This is the valve body of a four-line solvent bottle cap, 3,000 a year. Heights run from its underside, which lands on a glass rim of 30 mm bore and seals with a 32 × 2.5 mm O-ring. A collar with a 35.4 mm opening and 42.6 mm thread crests turns round it and presses down on it at 4 mm. Each end has four 1/4-28 ports, 10.25 mm from the axis and 90° apart; nuts reach 5.7 mm in, and ferrules need a flat floor at 8.5 mm. At 21.5 mm, a 6.14 mm ETFE valve stem crosses each line, its tip 4.8 mm from the axis. Its 6.6 mm barb ends 15.15 mm out, and its 10 mm head starts at 18.7 mm. The stems turn ungreased and hold 5 bar in acetonitrile, alcohols and water. Each line carries 10 mL/min, losing under 2 mbar. Height is limited to 42 mm.

The stems must seal dry, so the body is the soft partner: PTFE, turned from rod, then drilled, reamed and tapped on a mill. A 6.0 mm bore grips the stem by 0.14 mm. Near its mouth a 7.2 mm groove takes the barb, and a 6.2 mm lip holds it in.

Each bore's floor drains through a 2 mm hole into a 3 mm hole on the axis, open to the bottle. Otherwise 5 bar behind a stem would push with 14 N.

A 1.2 mm passage joins each pair of ports and loses about 1 mbar at most. At 36 mm tall, the body keeps 3 mm between the upper port floors and the stem bores.

The 35 mm body turns freely in the collar, and its 42 mm flange passes the thread crests. The O-ring groove is 2 mm deep for 19% squeeze, with a 2.3 mm mouth that keeps the ring in.

The model, in build123d:

```python
"""Insert."""

from math import radians, tan
from build123d import *

INSERT_D, INSERT_H, INSERT_ROUND = 35, 36, 1
FLANGE_D, FLANGE_H, FLANGE_EDGE, FLANGE_ROOT = 42, 4, 0.4, 0.4  # passes the crests of the GL45 thread, 42.6
GLAND_D, GLAND_W, GLAND_DEPTH = 32.6, 3.2, 2  # 2% stretch, 19% squeeze, 81% full
GLAND_MOUTH, GLAND_LIP = 2.3, 0.5  # a lip on the outer wall narrows the mouth to less than the cord and keeps the ring in
PORTS, PORT_R = 4, 10.25
PORT_D = 6.35
PORT_DEPTH, TAP_DEPTH, TAP_DRILL, PORT_MOUTH = 8.5, 7.1, 5.5, 6.75  # the tap stops 1.5 pitches over the floor, so the thread is full for 5.7
PASSAGE_D = 1.2  # leaves a floor for a 1/16 inch tube to butt on
COCK_H = 21.5
SEAT_D, SEAT_DRILL, SEAT_R = 6, 5.8, 5.3
FLOOR_R = 4.8  # the stem's tip lands on the seat's flat floor with its hole in line
DRAIN_D = 2  # vents each floor, so that no air, pressure or solvent is shut in behind a stem
SUMP_D, SUMP_H = 3, 23  # the hole on the axis that leads the four drains into the bottle
CATCH_D, CATCH_R, CATCH_W = 7.2, 13.8, 1.6  # groove for the barb
LIP_D, LIP_LEAD_IN = 6.2, 0.5  # keeps the barb in
DRILL_POINT = tan(radians(31))


def outline(*points):
    """A closed half section of (radius, z) points, to be revolved about Z, or of (x, radius) points, about X."""
    with BuildLine() as line:
        Polyline(*points, close=True)
    return Face(Wire(line.edges()))


r, flange, gland = INSERT_D / 2, FLANGE_D / 2, GLAND_D / 2
with BuildPart() as port:
    with BuildSketch(Plane.XZ):
        add(outline((0, 0), (PORT_MOUTH / 2, 0), (PORT_D / 2, (PORT_MOUTH - PORT_D) / 2), (PORT_D / 2, TAP_DEPTH),
                    (TAP_DRILL / 2, TAP_DEPTH), (TAP_DRILL / 2, PORT_DEPTH), (0, PORT_DEPTH)))
    revolve(axis=Axis.Z)
with BuildPart() as seat:
    with BuildSketch(Plane.XY):
        add(outline((0, 0), (0, DRAIN_D / 2), (FLOOR_R, DRAIN_D / 2), (FLOOR_R, SEAT_DRILL / 2), (SEAT_R, SEAT_DRILL / 2),
                    (SEAT_R, SEAT_D / 2), (CATCH_R, SEAT_D / 2), (CATCH_R, CATCH_D / 2), (CATCH_R + CATCH_W, CATCH_D / 2),
                    (CATCH_R + CATCH_W, LIP_D / 2), (r - LIP_LEAD_IN, LIP_D / 2), (r + LIP_LEAD_IN, LIP_D / 2 + 2 * LIP_LEAD_IN),
                    (r + LIP_LEAD_IN, 0)))
    revolve(axis=Axis.X)
with BuildPart() as insert:
    with BuildSketch(Plane.XZ) as section:
        add(outline((0, 0), (flange, 0), (flange, FLANGE_H), (r, FLANGE_H), (r, INSERT_H), (0, INSERT_H)))
        chamfer(section.vertices().group_by(Axis.X)[-1], FLANGE_EDGE)
        fillet(section.vertices().sort_by_distance((r, FLANGE_H))[0], FLANGE_ROOT)
        fillet(section.vertices().sort_by_distance((r, INSERT_H))[0], INSERT_ROUND)
        add(outline((gland, 0), (gland + GLAND_MOUTH, 0), (gland + GLAND_MOUTH, GLAND_LIP), (gland + GLAND_W, GLAND_LIP),
                    (gland + GLAND_W, GLAND_DEPTH), (gland, GLAND_DEPTH)), mode=Mode.SUBTRACT)
        add(outline((0, 0), (SUMP_D / 2, 0), (SUMP_D / 2, SUMP_H), (0, SUMP_H + SUMP_D / 2 * DRILL_POINT)), mode=Mode.SUBTRACT)
    revolve(axis=Axis.Z)
    with Locations(Plane.XY, -Plane.XY.offset(INSERT_H)), PolarLocations(PORT_R, PORTS):
        add(port.part, mode=Mode.SUBTRACT)
    with PolarLocations(PORT_R, PORTS):
        Hole(PASSAGE_D / 2)
    with Locations((0, 0, COCK_H)), PolarLocations(0, PORTS):
        add(seat.part, mode=Mode.SUBTRACT)

result = insert.part
```
